The uppermost level of a ward cart is a plain surface for a medicine box 300 × 236 mm, or anything else up to 50 N. It spans two upright side panels, 290 mm deep and 336 mm apart at their inner faces. Each panel has a housing centred on its depth, 12.5 mm wide, 175 mm long and 4 mm deep, with 3.5 mm corner radii. Wood screws, 3.5 × 30 mm, come through the 12 mm panels 110 mm either side of mid-depth, level with the housing's middle. The cart works indoors and is wiped with disinfectant; ten are needed a year.

The housings suit a 12 mm board with 0.5 mm of play, so this is 12 mm plywood, routed and painted. Stiffness isn't a worry: 50 N at mid-span gives 50 × 336³ / (48 × 6,000 × 41,760) = 0.16 mm of sag.

The shelf uses the panels' full 290 mm depth. At each end a tenon 160 mm wide and 3.5 mm long carries the load in its housing, so the screws only pull the joint together. The tenon stops 0.5 mm short of the housing's bottom, which lets the shoulders close against the panel. Its root corners keep the router's 3.5 mm radius, and the 175 mm housing has room for them. Two pilot holes in each end, 2.5 mm wide and 21 mm deep, take the 18 mm of screw that passes the panel and keep the plies from splitting.

The model, in build123d:

```python
"""Top shelf."""

from build123d import *

BODY_W = 360
BODY_D = 290
BOARD = 12
INNER_W, INNER_D = BODY_W - 2 * BOARD, BODY_D - 2 * BOARD
TENON_W = 160
TENON_L = 3.5
ROUTER_R = 3.5
SHELF_SCREW_Y = 110
WOOD_PILOT = 2.5
WOOD_PILOT_DEPTH = 21
ROD_D = 16
ROD_Y = INNER_D / 2 - ROD_D / 2
NOTCH_W, ROD_HOLE = 19, 18


def deck_outline(depth, notched=False):
    """The shelf's outline, with a stub tenon at each end; the notch in the +y edge isn't used here."""
    with BuildSketch() as outline:
        Rectangle(INNER_W, depth)
        Rectangle(INNER_W + 2 * TENON_L, TENON_W)
        roots = [v for v in outline.vertices() if abs(abs(v.X) - INNER_W / 2) < 0.01 and abs(abs(v.Y) - TENON_W / 2) < 0.01]
        fillet(roots, ROUTER_R)
        if notched:
            with Locations((0, ROD_Y + BOARD * 2)):
                SlotCenterToCenter(BOARD * 4, NOTCH_W, rotation=90, mode=Mode.SUBTRACT)
    return outline.sketch


def edge_pilots(places):
    """Pilot holes in both ends of a board, for the screws through the side panels."""
    return [Plane((s * INNER_W / 2, y, BOARD / 2), z_dir=(s, 0, 0)) for s in (-1, 1) for y in places]


holds_rod = False

with BuildPart() as shelf:
    extrude(deck_outline(BODY_D), BOARD)
    if holds_rod:
        with Locations((0, ROD_Y)):
            Hole(ROD_HOLE / 2)
    with Locations(*edge_pilots((-SHELF_SCREW_Y, SHELF_SCREW_Y))):
        Hole(WOOD_PILOT / 2, WOOD_PILOT_DEPTH)

result = shelf.part
```
